We need the mast that carries the hand-crank shaft and meter of an exercise bike. Datum: centre of the lower shaft, x up the mast, z toward the rider.

- Bearing tubes, 50 mm outside, cross it at x = 0 and x = 784 and are welded in. The upper one runs from 34 mm right to 2 mm left of the bike's centre plane.
- A belt runs beside it, from 8.5 mm left of that plane.
- Its foot is welded to a plate 84 x 36 mm, whose near face crosses the axis at x = -57.8, rising 26.25° toward the rider.
- A 25 mm square strut is welded to the rider's side at x = 170.
- The meter's plate closes the top, 32 mm from the upper shaft's centre, falling 34.5° toward the rider.
- A 12 mm rod crosses at x = 718, z = 2.3. An M5 screw tip reaches in from the right at x = 239, z = 19, to 28 mm from the centre plane.

Both hands together pull 360 N toward the rider at the upper shaft. Indoors; 20,000 a year.

The mast is a cantilever above the strut: 360 N x 614 mm is 221 N m. Everything joins it by welding, so I take stock rectangular tube in S235, 30 x 70 x 1.5 mm, sawn, drilled, welded and then powder coated.

The 70 mm side lies in the direction of the pull and gives about 4,900 mm³, so the stress is 45 MPa. It also leaves 9.8 mm of tube on each side of the 50.4 mm holes. The 30 mm width runs from the centre plane to the right. That clears the belt and leaves the upper bearing tube standing out 2 mm on one side and 4 mm on the other, for the weld.

The ends are sawn at 26.25° and 34.5°, so both plates lie flat on them. A 12.1 mm hole through both walls takes the rod. An 8 mm hole in the right wall only lets the screw tip in.

The two holes for the bearing tubes are 50.4 mm. Holes of 50 mm would leave the 50 mm tubes no play, and such tube can run 0.2 mm over size. The weld bridges the gap.

The part in CadQuery (millimetres):

```python
"""Mast. y points left from the middle of the tube, which lies 15 mm right of the bike's centre plane."""

from math import cos, radians, sin, tan
import cadquery as cq

THIN_WALL = 1.5
TUBE_CORNER = 4
MAST_LEAN, MAST_RUN = 20.5, 784
MAST_W = 30
MAST_H = 70
KNEE = 60
LEG_SLOPE = 58
STIFFENER_T = 4
COLUMN_LEAN = 18.5
COLUMN_SCREWS = (-545, -66)
BOSS_D = 50
BOSS_PLAY = 0.4  # the bearing tubes can run 0.2 over size
METER_TILT = 55
METER_PLATE_Z = 32

MITRE = (90 + MAST_LEAN - LEG_SLOPE) / 2
MITRE_GAP = STIFFENER_T / 2 / cos(radians(MITRE))
CROWN = METER_TILT - MAST_LEAN

# Centres of the 8 mm and the 12.1 mm hole in the side view of the mast
SKEW = radians(COLUMN_LEAN - MAST_LEAN)
BRACE_SPOT, SPACER_SPOT = ((MAST_RUN + x * cos(SKEW), x * sin(SKEW)) for x in COLUMN_SCREWS)

start = MITRE_GAP - KNEE
end = MAST_RUN + METER_PLATE_Z / cos(radians(CROWN))

tube = (
    cq.Workplane("XY", origin=(start - 60, 0, 0))
    .box(end - start + 120, MAST_W, MAST_H, centered=(False, True, True))
    .edges("|X")
    .fillet(TUBE_CORNER)
    .faces("<X or >X")
    .shell(-THIN_WALL)
)

# Side view with the bevelled ends, taller than the tube
foot = MAST_H * tan(radians(MITRE))
head = MAST_H * tan(radians(CROWN))
side_view = (
    cq.Workplane("XZ")
    .polyline([
        (start - foot, -MAST_H),
        (end + head, -MAST_H),
        (end - head, MAST_H),
        (start + foot, MAST_H),
    ])
    .close()
    .extrude(MAST_W, both=True)
)

result = (
    tube.intersect(side_view)
    .copyWorkplane(cq.Workplane("XZ", origin=(0, -MAST_W / 2, 0)))
    .pushPoints([(0, 0), (MAST_RUN, 0)])
    .hole(BOSS_D + BOSS_PLAY)
    .pushPoints([BRACE_SPOT])
    .hole(8, 6)
    .pushPoints([SPACER_SPOT])
    .hole(12.1)
)
```
